Lower front of a pump head; it carries the rotor's front end. Datum: rotor axis (x, z), head's front face (y back); mm.

- Bearing 19 × 5 at y 7 to 12, 20 N down, on a 10 shaft.
- Disc 43 across, front at y 16.5; rollers reach radius 23. A 9.6 tube slides in over them from the front.
- Base: face at y 43, bottom z −38.5. Two posts at (±21.5, −19) end at y 15 in sockets 6.7 × 1.5; 2.9 screws come through to y 6.5.
- Moving bed above: meets this part on an arc R105 about z −96, then slopes back from (y 3, z 2) to (18, −13).
- Spring jaws press the tube's legs inward at z −30, y 29.5, with 12 N, against seats at x ±28. Their hooks, inner faces at x ±19 and fronts at y 29.5, must stop after 10 toward the middle. The hooks are 4 thick and go 2 outward when no tube is in; the spring between them is 11 across, at y 37.2, z −30.
- M4 screws behind (±31.75, −12.7) need a 3 mm key.

Ethanol wipes; 2,000 yearly.

Glass-filled PPS suits this piece: it is stiff under the bearing and indifferent to ethanol. Injection moulding gives the many small features at once, and only the bearing's seat is bored afterwards, to 19.01 mm, because a drafted seat would not hold the bearing true.

The front is a tray 18 mm deep with 3 mm walls. Ribs run from the bearing's boss to two screw columns, whose 6.5 mm ends locate in the base's sockets. From the tray a 56 mm wide tongue reaches back to the base and leaves both sides open for the tube.

On the tongue's edges stand the two clamp seats, each with two small ribs that grip the tube. A shelf between them carries a tongue 18 mm wide, and the hooks stop on it after 10 mm.

Three ribs on the boss slope up to radius 23, ending 1 mm before the disc, so the tube rides over its edge. Holes of 4.5 mm admit the key. The front also has two pegs and a shallow recess.

The part in CadQuery (millimetres):

```python
"""Support block."""

import cadquery as cq
from math import atan2, degrees, hypot, radians, tan

M4_CLEAR = 4.5
DEEP_DRAFT = 0.6
HALF, LOWER_HALF, CROWN, BELLY, WAIST = 40, 38, 44.5, -38.5, -13
CROWN_R, SHOULDER_R, BELLY_R, EDGE_R, WALL, PLAY = 58, 16, 9, 2.5, 3, 0.2
SEAM_Z, SEAM_R, TRAY_D, SLIT_Z = 9, 105, 18, 2  # the seam with the moving bed peaks at SEAM_Z
BASE_D = 43
RECESS = 0.5
PEG_X, PEG_D, PEG_H, SHAFT_HOLE = 18.5, 6, 2, 13
NOTICE, NOTICE_Z = (48, 14), -28.5
MOUNTS = [(-31.75, -12.7), (31.75, -12.7)]  # easy-load head standard: M4, 63.5 apart, 12.7 below the axis
COLUMNS = [(-21.5, -19), (21.5, -19)]
COLUMN_D = 15
PILOT = 2.4
ROLLER_D = 12
ROLLER_PITCH = 17
TRACK_R = ROLLER_PITCH + ROLLER_D / 2
RAMPS, RAMP_T = (-32, 0, 32), 2.4
DISC_T = 3
SPAN = (19.5, 39.5)
MAIN = (10, 19, 5)
FRONT_BEARING = 7
SLIP = 0.01
MAIN_SEAT, END_FLOAT = MAIN[1] + SLIP, 0.2
CLAMP_IN = 2
CLAMP_PULL = 10
CLAMP_Z = -30
HOOK_X = 19
HOOK_T = 4
HOOK_Y = 29.5
SEAT_X = 28
SEAT_RIB = 0.7
SPRING_D = 11
SPRING_Y = 37.2


def prism(outline, start, end, taper=0):
    """An outline in x and z, drawn from y = start to y = end and narrowing on the way."""
    way = cq.Vector(0, 0, start - end)
    if taper:
        narrowed = outline.offset2D(-abs(end - start) * tan(radians(taper)), "intersection")[0]
        solid = cq.Solid.makeLoft([outline, narrowed.moved(cq.Location(way))])
    else:
        solid = cq.Solid.extrudeLinear(outline, [], way)
    return cq.Workplane(obj=solid.moved(cq.Location((0, start, 0), (90, 0, 0))))


def bore(places, d, start, end, d_end=None):
    """Round pieces, for holes or bosses, along y at the places (x, z)."""
    shape = (
        cq.Workplane("XY")
        .polyline([(0, start), (d / 2, start), ((d_end or d) / 2, end), (0, end)])
        .close()
        .revolve(360, (0, 0, 0), (0, 1, 0))
        .val()
    )
    return cq.Workplane("XY").newObject([shape.moved(cq.Location((x, 0, z))) for x, z in places])


def head_outline():
    lean = (CROWN - WAIST) * tan(radians(DEEP_DRAFT))
    right = [(LOWER_HALF, BELLY), (LOWER_HALF, WAIST - 4), (HALF, WAIST - 1.5), (HALF - lean, CROWN)]
    outline = (
        cq.Sketch()
        .polygon([*right, *[(-x, z) for x, z in right[::-1]], right[0]])
        .push([(0, CROWN - CROWN_R)])
        .circle(CROWN_R, mode="i")
        .reset()
    )
    for low, high, r in ((1, CROWN - 1, SHOULDER_R), (BELLY - 1, BELLY + 1, BELLY_R), (WAIST - 5, WAIST, 4)):
        corners = cq.selectors.BoxSelector((-2 * HALF, low, -1), (2 * HALF, high, 1))
        outline = outline.vertices(corners).fillet(r).reset()
    return outline.wires().val()


def ramp():
    """A rib on the bearing's boss that leads the tube up over the rotor's disc."""
    foot, end, root = WALL + 2.4, SPAN[0] - DISC_T - 1, MAIN[1] / 2 + 1.5
    return (
        cq.Workplane("YZ")
        .polyline([(foot + 1, root), (end, root), (end, TRACK_R), (end - 1, TRACK_R), (foot + 1, root + 1)])
        .close()
        .extrude(RAMP_T / 2, both=True)
    )


head = head_outline()
below_seam = cq.Workplane("XY").moveTo(0, SEAM_Z - SEAM_R).circle(SEAM_R).val()

# The support block's share of the head's front: under the seam, and sloping down toward the tube.
tray_room = (
    cq.Workplane("YZ")
    .polyline([
        (-5, CROWN), (-5, 2 * BELLY), (TRAY_D, 2 * BELLY),
        (TRAY_D, SLIT_Z + WALL - TRAY_D), (WALL, SLIT_Z), (WALL, CROWN),
    ])
    .close()
    .extrude(2 * HALF, both=True)
    .intersect(prism(below_seam, -5, TRAY_D))
)

# The support block's drafted outside, before it is hollowed and trimmed.
support_form = prism(head, BASE_D, 0, DEEP_DRAFT).faces("<Y").edges().fillet(EDGE_R)

inside = HOOK_X + HOOK_T + CLAMP_IN + 0.4

# the clamps press the tube against its two ribbed seats
sill_right = [
    (inside, BELLY + WALL - 0.4),
    (inside, CLAMP_Z + 3.5),
    (SEAT_X, CLAMP_Z + 3.5),
    (SEAT_X, BELLY - 1),
]
sill = cq.Wire.makePolygon(
    [cq.Vector(x, z, 0) for x, z in sill_right + [(-x, z) for x, z in sill_right[::-1]]], close=True
)

# the hooks slide on its edge, and stop at its tongue
shelf_outline = cq.Workplane("XY").moveTo(0, CLAMP_Z + 1).rect(2 * inside + 2, 1.6).val()
shelf = prism(shelf_outline, SPRING_Y - SPRING_D / 2 - 0.4, 1, -DEEP_DRAFT)
for s in (-1, 1):
    shelf = shelf.cut(
        cq.Workplane("XY")
        .box(HALF, HALF, HALF)
        .translate((s * (HOOK_X - CLAMP_PULL + HALF / 2), HOOK_Y - PLAY + HALF / 2, CLAMP_Z))
    )

notice = cq.Workplane("XY").moveTo(0, NOTICE_Z).slot2D(*NOTICE).val()

support = (
    support_form.intersect(tray_room)
    .cut(prism(head.offset2D(-WALL)[0], TRAY_D, WALL, DEEP_DRAFT))
    .union(prism(sill, BASE_D, 1, -DEEP_DRAFT).intersect(support_form))
    .union(bore(
        [(s * SEAT_X, CLAMP_Z + z) for s in (-1, 1) for z in (-2, 2)],
        2 * SEAT_RIB + 0.8, 1, BASE_D, 2 * SEAT_RIB,
    ))
    .union(shelf)
)
for x, z in COLUMNS:
    rib = (
        cq.Workplane("XY")
        .transformed(rotate=(0, 0, degrees(atan2(z, x))), offset=(x / 2, z / 2, 0))
        .rect(hypot(x, z), 1.8)
        .val()
    )
    support = support.union(prism(rib, WALL, 10, DEEP_DRAFT))
support = (
    support
    .union(prism(below_seam, WALL, WALL + 0.4).intersect(cq.Workplane("XZ").circle(12.5).extrude(5, both=True)))
    .union(bore([(0, 0)], 25, WALL + 0.4, FRONT_BEARING + MAIN[2], 24.6))
)
for angle in RAMPS:
    support = support.union(ramp().rotate((0, 0, 0), (0, 1, 0), angle))
support = (
    support
    .union(bore(COLUMNS, 7, WALL, COLUMN_D + 1.5, 6.5))
    .union(bore([(-PEG_X, 0), (PEG_X, 0)], PEG_D - 0.4, -PEG_H, 0, PEG_D))
    .faces("<Y").edges().fillet(1.5)
    .cut(bore([(0, 0)], SHAFT_HOLE, 0, WALL))
    .cut(bore([(0, 0)], 16.5, WALL, FRONT_BEARING, 16.7))
    .cut(bore([(0, 0)], MAIN_SEAT, FRONT_BEARING - END_FLOAT, FRONT_BEARING + MAIN[2]))
    .cut(bore([(0, 0)], MAIN[1] - 1, FRONT_BEARING + MAIN[2] - 1, FRONT_BEARING + MAIN[2], MAIN[1] + 1))
    .cut(bore(COLUMNS, PILOT - 0.15, WALL + 1, COLUMN_D + 1.5, PILOT + 0.1))
    .cut(bore(MOUNTS, M4_CLEAR, 0, WALL))
    .cut(prism(notice, 0, RECESS))
)

result = support
```
